This part turns a survey boat's camera head and lets it tilt. Heights are from the top of the pan bearing, on the pan axis.

The bearing is 12 x 21 x 5 mm, with an inner ring 14.9 mm across outside. Below it a servo horn, two arms 11.6 mm long overall, 4 mm wide and 1.5 mm thick on a hub 7.2 mm across, has its top face at -8 mm; it drives with up to 0.18 N m and is held by an M2 screw from above. The head hangs on a tongue 8 mm thick with a 0.8 mm friction washer on each side. Its M4 pivot lies across, 5 mm ahead of the axis and 16 mm up. Tilt is set by hand and must stop at 30 degrees each way: there, flats on the tongue come level 11 mm below the pivot, 5 to 10 mm ahead of it or 5 to 8 mm behind. The 0.15 kg head must not rattle. Spray and sun; 20 a year.

Turning, tilting and stopping meet within a few centimetres, so the yoke is one sintered PA12 piece, finished by machine only where fits matter, then painted.

Its spigot is milled to 11.9 mm for the bearing, because a printed surface is too coarse to run true. A raised shoulder 14.4 mm across rests on the inner ring alone. At the spigot's lower end a 4.2 mm slot takes the horn's arms, so the servo turns the yoke by shape and the M2 screw only holds them together.

Two cheeks, 3.5 mm thick, stand 9.6 mm apart: the tongue plus both washers. They are thin enough for the pivot screw to draw them in and set the friction. The pivot hole is drilled to 4.1 mm to limit rattle.

The floor between the cheeks is at 5 mm, 11 mm below the pivot, where the tongue's flats land. It runs forward to 16 mm, since the front flat reaches 15.

The model, in CadQuery:

```python
"""Yoke. Origin: on the pan axis, on top of the bearing."""

import cadquery as cq

CLEAR = {2: 2.4, 2.5: 2.9, 3: 3.4, 4: 4.5}  # clearance holes
BOND = 0.1  # glue line
POST = (62, 28, 83)
CAP_T = 7
SERVO_Z = 67
PAN_BEARING = (12, 21, 5)  # 6801
YOKE_R, YOKE_FLOOR, CHEEK, HEAD_TONGUE, FRICTION_T = 12.5, 5, 3.5, 8, 0.8
TILT_AT = (5, 16)
TILT_BORE = 4.1
YOKE_NOSE = 16


def cylinder(z, d, length):
    return cq.Workplane("XY", origin=(0, 0, z)).circle(d / 2).extrude(length)


HORN_TOP = SERVO_Z + 15 - POST[2] - CAP_T

inner, (x, z) = HEAD_TONGUE / 2 + FRICTION_T, TILT_AT
yoke = (
    cylinder(HORN_TOP - 1.6, PAN_BEARING[0] - BOND, 1.6 - HORN_TOP)
    .edges("<Z")
    .chamfer(0.5)
    .union(cylinder(0, PAN_BEARING[0] + 2.4, 1))
    .union(cylinder(0.8, 2 * YOKE_R, YOKE_FLOOR - 0.8))
)
# the down stop
yoke = yoke.union(
    cq.Workplane("XY", origin=(0, -inner, 0.8))
    .box(YOKE_NOSE, 2 * inner, YOKE_FLOOR - 0.8, centered=False)
)
for y in (inner, -inner - CHEEK):
    plane = cq.Workplane("XZ").workplane(offset=y)
    cheek = (
        plane.polyline([(-9, YOKE_FLOOR), (9, YOKE_FLOOR), (x + 6, z - 3), (x - 5, z + 4.5)])
        .close()
        .extrude(CHEEK)
        .union(plane.center(x, z).circle(7).extrude(CHEEK))
    )
    yoke = yoke.union(cheek)
yoke = yoke.cut(
    cq.Workplane("XZ").center(x, z).circle(TILT_BORE / 2).extrude(YOKE_R, both=True)
)
# takes the servo's horn
yoke = yoke.cut(
    cq.Workplane("XY", origin=(0, 0, HORN_TOP - 4)).box(4.2, 16, 4, centered=(True, True, False))
)
yoke = (
    yoke.cut(cylinder(HORN_TOP - 4, 7.6, 4))
    .cut(cylinder(YOKE_FLOOR - 20, CLEAR[2], 20))
    .cut(cylinder(HORN_TOP + 4, 4.4, YOKE_FLOOR - HORN_TOP - 4))
)

result = yoke
```
